Each wheel of a 545 kg off-road robot hangs on an upper suspension arm. Two legs join the arm's pivot tube to a steel end block that carries the ball joint and the damper. Design the leg.

- Datum: the pivot tube's axis. The tube is 25 mm in outside diameter.
- The block's face is parallel to that axis, 112 mm from it, 60 mm wide and 25 mm high.
- The two legs' centrelines start 72 mm either side of the arm's middle at the pivot axis, and end 16 mm either side of it at the block.
- In a 3 g jolt the pivot end carries at most 2.87 kN across the arm, shared by two legs.
- Permanent joints to tube and block; mud and stones.
- Eight per robot, 800 a year.

The leg is a cantilever from the block. Half of 2.87 kN at the end of its 125 mm bends it with 179 N m. I choose round tube of 22 mm with a 4 mm wall, whose section modulus is 874 mm³. That gives 205 MPa, under two thirds of the yield of S355, which also welds well.

The diameter comes from the block. The leg arrives at a splay of atan(56/112) = 26.6°, so 22 mm of tube covers 24.6 mm of the face. Two legs then leave 7 mm between them and fit within the 60 mm width, with 1.7 mm to spare at each side. The 25 mm height leaves a step of 1.5 mm above and below.

That step is too small for a plain fillet weld. The fillet's throat would be 1.1 mm just where the bending is greatest: about 400 mm³ and 450 MPa, above the 355 MPa at which S355 yields. So the leg's outer edge at the block has a 3 mm bevel all round, at 45° above and below, to be filled with weld. Three millimetres of weld depth give 753 mm³ and 238 MPa, about two thirds of the yield.

The tube is sawn at the splay, so its end lies flat on the block. The other end is notched to 25 mm, to sit round the pivot tube without a gap. Between pivot axis and block the leg measures 125 mm. Turned over, the same piece serves as the opposite leg.

The model, in CadQuery:

```python
"""Upper leg. x runs along it from the pivot tube's axis, which lies in the xy plane, 26.6 degrees off y."""

import math
import cadquery as cq

TYRE_R = 255
TUBE = 30
RAIL_Y = 145
MID_Z = 405
LUG_REACH = 22
RAIL_OUT = RAIL_Y + TUBE / 2
PIVOT_Y = RAIL_OUT + LUG_REACH
UPPER_BALL = (398, 347)
CASTER = 5  # each upright is turned about its axle, with its top toward the vehicle's middle: 22 of trail in front
UPPER_FOOT = 72
LEG_D = 22
LEG_WALL = 4
LEG_BEVEL = 3  # at the block, to be filled with weld
PIVOT_D = 25
LEG_GAP = 16
APEX, APEX_FACE, APEX_LONG = (60, 25), 35, 76  # flat bar; from the ball to its end; length
TONGUE_T = 14  # thickness of a ball joint's forged tongue, which lies on the block


def castered(dx, y, z):
    """Where a point of the upright lies once the upright has its caster."""
    c, s = math.cos(math.radians(CASTER)), math.sin(math.radians(CASTER))
    up = z - TYRE_R
    return cq.Vector(dx * c - up * s, y, dx * s + up * c + TYRE_R)


def arm_length(pivot_z, ball):
    """From a wishbone's pivot along its legs to the place under its ball; the tongue lies on the block."""
    reach = math.hypot(ball.y - PIVOT_Y, ball.z - pivot_z)
    dip = math.asin((TONGUE_T + APEX[1]) / 2 / reach)
    return reach * math.cos(dip)


def leg_sizes(arm, foot):
    """Length between the pivot's axis and the block, and the leg's splay."""
    run, spread = arm - APEX_FACE - APEX_LONG, abs(foot) - LEG_GAP
    return math.hypot(run, spread), math.atan2(spread, run)


UPPER_AT = castered(0, *UPPER_BALL)
UPPER_ARM = arm_length(MID_Z, UPPER_AT)

long, splay = leg_sizes(UPPER_ARM, UPPER_FOOT)
square = cq.Vector(math.cos(splay), math.sin(splay), 0)
up = cq.Vector(0, 0, 1)

block_end = cq.Workplane(cq.Plane((long, 0, 0), up, square)).rect(80, 80).extrude(60)
pivot_end = cq.Workplane(cq.Plane((0, 0, 0), up, square)).rect(80, 80).extrude(-60)
# the notch for the pivot tube
notch = cq.Workplane(cq.Plane((0, 0, 0), up, up.cross(square))).circle(PIVOT_D / 2).extrude(40, both=True)

leg = (
    cq.Workplane("YZ")
    .workplane(offset=-LEG_D)
    .circle(LEG_D / 2)
    .circle(LEG_D / 2 - LEG_WALL)
    .extrude(long + 2 * LEG_D)
    .cut(block_end)
    .cut(pivot_end)
    .cut(notch)
)

block_face = leg.faces("%PLANE").val()  # the only flat face lies on the block
result = leg.newObject(block_face.outerWire().Edges()).chamfer(LEG_BEVEL)
```
